In a robot joint, a magnetic ring on a slowly turning tube is read by a flat sensor board. The carrier holds the bearing that keeps ring and reader concentric, and the drive board stands on it. Three per arm, 3,000 a year.

Datum: the reader's upper face, z upward.
- Reader: Ø70 × 1.6, fixed by three M3 screws at radius 31, at 45°, 185° and 270°, into posts below.
- Ring: up to Ø44, from z = 0.5 to 3.5, turning at 30 rpm.
- Bearing: 30 × 37 × 4, from z = 4 to 8, with a wave washer above it, 0.7 high when fitted, 40 N. The turning hub is Ø30 and ends at z = 9.
- Drive board: underside at z = 12, on three M3 posts 6 mm long with 5 mm studs, at radius 31, from 90° every 120°.
- Leads up to Ø4 rise at the rim at 22°, 162° and 299°.

Concentricity decides this part. The bearing's seat and the skirt round the reader are turned from thick 6061-T6 tube, then the holes and notches are added.

The skirt is bored 70.1 and reaches 1.2 mm down over the reader, so the reader sits within 0.05 mm of the bearing's axis. The bearing's seat is 37.01. A 0.8 mm roof above it holds the washer, and its Ø32 bore clears the turning hub by 1 mm.

Over the ring the web is only 2 mm thick, which leaves the ring 0.5 mm of air. Outside Ø54 the carrier is the full 6 mm. The 5 mm studs therefore end 1 mm above the reader.

The three fixing screws sit 1 mm deep in counterbores. Their uneven angles let the carrier go on one way only, which lines up its three 7 mm notches with the leads.

CAD program (build123d, mm):

```python
"""Large encoder carrier. Its preloaded bearing centres the output encoder's ring and the cable tube's end; the drive board stands on it."""

import math
from dataclasses import dataclass
from build123d import *

FLANGE_T = 4  # output flange, and the seam band on its rim
SNUG = 0.02  # the bearing's seat is wider than its outer ring by half of this
WAVE_H = 0.7  # preload washer as fitted; it goes solid before the encoder's gap closes
CUP_FLOOR = 2
BOARD_T = 1.6
READER_POST, BOARD_POST = 5, 6
MOTOR_RING_H, OUTPUT_RING_T, RING_LIP, RING_GAP = 4, 3, 1, 0.5  # each encoder ring seats by its lip on the end of its shaft or tube
CARRIER_H, CARRIER_SKIRT, CARRIER_ROOF, CARRIER_SINK, CARRIER_NOTCH = 6, 1.2, 0.8, 1, 7
CARRIER_ANGLES = (45, 185, 270)  # uneven, so that reader and carrier go on one way only
STANDOFF_ANGLES = (90, 210, 330)
LEAD_STRAIGHT = 2
LEAD_SOCKETS = {"Motor socket": (14, 10, 5), "Brake socket": (9.6, 6, 4.8), "Encoder socket": (6.5, 8, 3)}
NOTCH_DEPTH = 8
NOTCH_FLOOR = 2
CLEAR = {2.5: 2.9, 3: 3.4, 4: 4.5, 5: 5.5, 6: 6.6, 8: 9}
HEAD = {2.5: 4.5, 3: 5.5, 4: 7, 5: 8.5, 6: 10, 8: 13}


@dataclass(eq=False)
class Size:
    """One size of joint. z runs along its axis from the output face toward the cap, x along its branch."""
    name: str
    barrel: float  # outside diameter
    axis_z: float  # output face to the branch's axis
    branch: float  # joint axis to the branch's face
    top: float  # top edge of the cap
    seam: tuple  # the cap's seam: height on the axis, slant
    posts: tuple  # cap screws: radius, then (angle, length of the post) for each
    wall: float
    cap_wall: float
    branch_t: float
    branch_bore: float
    pilot: float  # of the output flange
    arm_bolts: tuple  # thread, circle, length
    gear: tuple  # frame size, outside diameter, flange thickness, length of the output ring, length
    out_bolts: tuple  # thread, circle, count, length
    first_bolt: float  # its angle on the output flange
    ports: tuple  # in the housing, over these screws: angle of the first, half its arc, width
    dowel: tuple  # in the output flange: radius, angle
    spline: tuple  # outside diameter, width
    spline_bolts: tuple
    cam_bolts: tuple
    bulkhead: float
    nose: float
    floor: float
    sleeve: float
    motor: tuple  # outside diameter, stack, end winding, air gap diameter, rotor bore, bare rim
    front_bearing: tuple
    rear_bearing: tuple
    encoder_bearing: tuple
    seal: tuple  # on the shaft
    tube_seal: tuple  # on the cable tube
    shaft_bore: float
    plate_t: float
    ties: tuple  # thread, radius, length
    tie_angles: tuple
    brake: tuple  # outside diameter, height, hub, across its flats
    stack_r: float  # circle of the brake screws and standoffs
    ring: float  # diameter of the encoder rings
    tube: tuple  # stock diameter, wall, diameter of its seats, largest interference in the flange (H7/u6), diameter of its nose
    board: tuple  # diameter, hole, cable notch from the axis, offset of the outgoing socket
    sockets: tuple  # of motor, brake and encoder on the board: x, y and the way each faces
    wires: tuple  # diameter of the power pair, the control bundle, the motor leads
    torque: tuple  # N m: lasting and peak at the joint, motor, brake
    speed: float
    idle_rpm: float  # of the motor at 48 V

    def __post_init__(self):
        self.r = self.barrel / 2
        self.bore = self.barrel - 2 * self.wall
        self.branch_d = self.barrel - 1
        self.teeth_d = 2.54 * self.gear[0]
        self.ring_top = FLANGE_T + self.gear[3]
        self.step_z = self.ring_top + self.out_bolts[0] + 1
        self.spline_top = FLANGE_T + self.gear[4]
        self.bulkhead_top = self.spline_top + self.bulkhead
        self.cam_z = self.spline_top - self.spline[1] + 0.5
        self.cup_z = self.cam_z - CUP_FLOOR - self.cam_bolts[0] - 1 - self.tube_seal[2]
        self.shaft_z = self.spline_top - 3
        self.nose_z = self.spline_top + 0.5
        self.floor_top = self.bulkhead_top + self.floor
        self.stack_z = self.floor_top + 1 + self.motor[2]
        self.plate_z = self.stack_z + self.motor[1] + self.motor[2] + 1
        self.sleeve_top = self.plate_z + 2
        self.plate_top = self.plate_z + self.plate_t
        self.brake_top = self.plate_top + self.brake[1]
        self.reader_z = self.brake_top + READER_POST
        self.reader_d = 2 * self.stack_r + 8
        self.motor_ring_z = self.reader_z - RING_GAP - MOTOR_RING_H
        self.shaft_end = self.reader_z - RING_GAP - RING_LIP
        self.carrier_z = self.reader_z + BOARD_T
        self.output_ring_z = self.carrier_z + RING_GAP
        self.encoder_bearing_z = self.output_ring_z + OUTPUT_RING_T + RING_GAP
        self.tube_end = self.encoder_bearing_z + self.encoder_bearing[2]
        self.tube_bore = self.tube[0] - 2 * self.tube[1]
        self.board_z = self.carrier_z + CARRIER_H + BOARD_POST
        self.post_top = self.top - NOTCH_DEPTH - NOTCH_FLOOR
        self.lead_r = (self.motor[0] + self.motor[3]) / 4
        self.bend = 3 * self.wires[0] + 0.6
        self.lane = (self.sleeve + self.bore) / 4  # where the harness passes the motor


LARGE_SOCKETS = ((-1.5, -36.5, 0), (-23, 11.5, 180), (19.5, 12.5, 0))
SHOULDER = Size("Shoulder", barrel=120, axis_z=66, branch=75, top=141, seam=(108.5, 22), posts=(52.5, (45, 10), (135, 40), (225, 40), (315, 10)),
                wall=4, cap_wall=2.5, branch_t=10, branch_bore=36, pilot=36, arm_bolts=(6, 52, 20),
                gear=(25, 110, 3, 22, 33), out_bolts=(4, 102, 12, 35), first_bolt=8.5, ports=(0, 0, 8.5), dowel=(26, 180),
                spline=(85, 10), spline_bolts=(4, 77, 12, 12), cam_bolts=(3, 33.5, 4, 14),
                bulkhead=6, nose=66, floor=7, sleeve=92, motor=(85, 23, 5.5, 63, 51, 2.2),
                front_bearing=(40, 52, 7), rear_bearing=(35, 47, 7), encoder_bearing=(30, 37, 4), seal=(40, 47, 4), tube_seal=(25, 40, 7),
                shaft_bore=27, plate_t=9, ties=(5, 50.5, 60), tie_angles=(15, 105, 195, 285),
                brake=(72, 14, 34, 32), stack_r=31, ring=44, tube=(28.575, 3.3, 25, 0.06, 22.5), board=(86, 20, 30.5, 0), sockets=LARGE_SOCKETS, wires=(4, 3, 4),
                torque=(140, 204, 2.4, 2.5), speed=180, idle_rpm=3600)


def polar(radius, angle, z=0.0):
    return radius * math.cos(math.radians(angle)), radius * math.sin(math.radians(angle)), z


def chamfered(corners):
    """Corners (diameter, z) or (diameter, z, chamfer) of a closed half section, as points (radius, z)."""
    points = [Vector(c[0] / 2, c[1]) for c in corners]
    out = []
    for k, (corner, point) in enumerate(zip(corners, points)):
        near = (points[k - 1], points[(k + 1) % len(points)])
        out += [point + (other - point).normalized() * corner[2] for other in near] if len(corner) > 2 else [point]
    return [(p.X, p.Y) for p in out]


def half_section(corners):
    with BuildSketch(Plane.XZ) as section:
        Polygon(*chamfered(corners), align=None)
    return section.sketch


def lead_sockets(s):
    """On top of the board: the angled sockets of motor, brake and encoder, each facing along its x."""
    return {name: Pos(x, y, BOARD_T) * Rot(0, 0, facing) for name, (x, y, facing) in zip(LEAD_SOCKETS, s.sockets)}


def lead_size(s, name):
    """A lead's diameter, and the radius by which it bends down past the board."""
    d = s.wires[2] if name == "Motor socket" else 2
    return d, 3 * d + 0.6


def lead_angle(s, name):
    drop = (lead_sockets(s)[name] * Pos(LEAD_SOCKETS[name][0] / 2 + LEAD_STRAIGHT + lead_size(s, name)[1], 0)).position
    return round(math.degrees(math.atan2(drop.Y, drop.X)))


def lead_notches(s, names):
    with BuildSketch() as notches:
        with Locations(*[Rot(0, 0, lead_angle(s, name)) * Pos(s.stack_r + 7, 0) for name in names]):
            SlotCenterToCenter(10, CARRIER_NOTCH)
    return notches.sketch


def carrier_section(s):
    """z = 0 bears on the reader, which the skirt centres to the bearing."""
    bore, across, width = s.encoder_bearing
    seat, web, rim, skirt, outside = across + SNUG / 2, s.encoder_bearing_z - s.carrier_z, 2 * s.stack_r - 8, s.reader_d + 0.1, s.reader_d + 3
    race = web + width + WAVE_H
    return [(seat, web, 0.3), (rim, web), (rim, 0), (skirt, 0), (skirt, -CARRIER_SKIRT, 0.3), (outside, -CARRIER_SKIRT, 0.3), (outside, CARRIER_H),
            (across + 5, CARRIER_H), (across + 5, race + CARRIER_ROOF, 0.3), (bore + 2, race + CARRIER_ROOF), (bore + 2, race), (seat, race)]


s = SHOULDER

with BuildPart() as carrier:
    revolve(half_section(carrier_section(s)), Axis.Z)
    extrude(lead_notches(s, LEAD_SOCKETS), amount=CARRIER_H, both=True, mode=Mode.SUBTRACT)
    with Locations(*[polar(s.stack_r, angle, CARRIER_H) for angle in CARRIER_ANGLES]):
        CounterBoreHole(CLEAR[3] / 2, (HEAD[3] + 1) / 2, CARRIER_SINK)
    with Locations(*[polar(s.stack_r, angle, CARRIER_H) for angle in STANDOFF_ANGLES]):
        Hole(3 / 2)

result = carrier.part
```
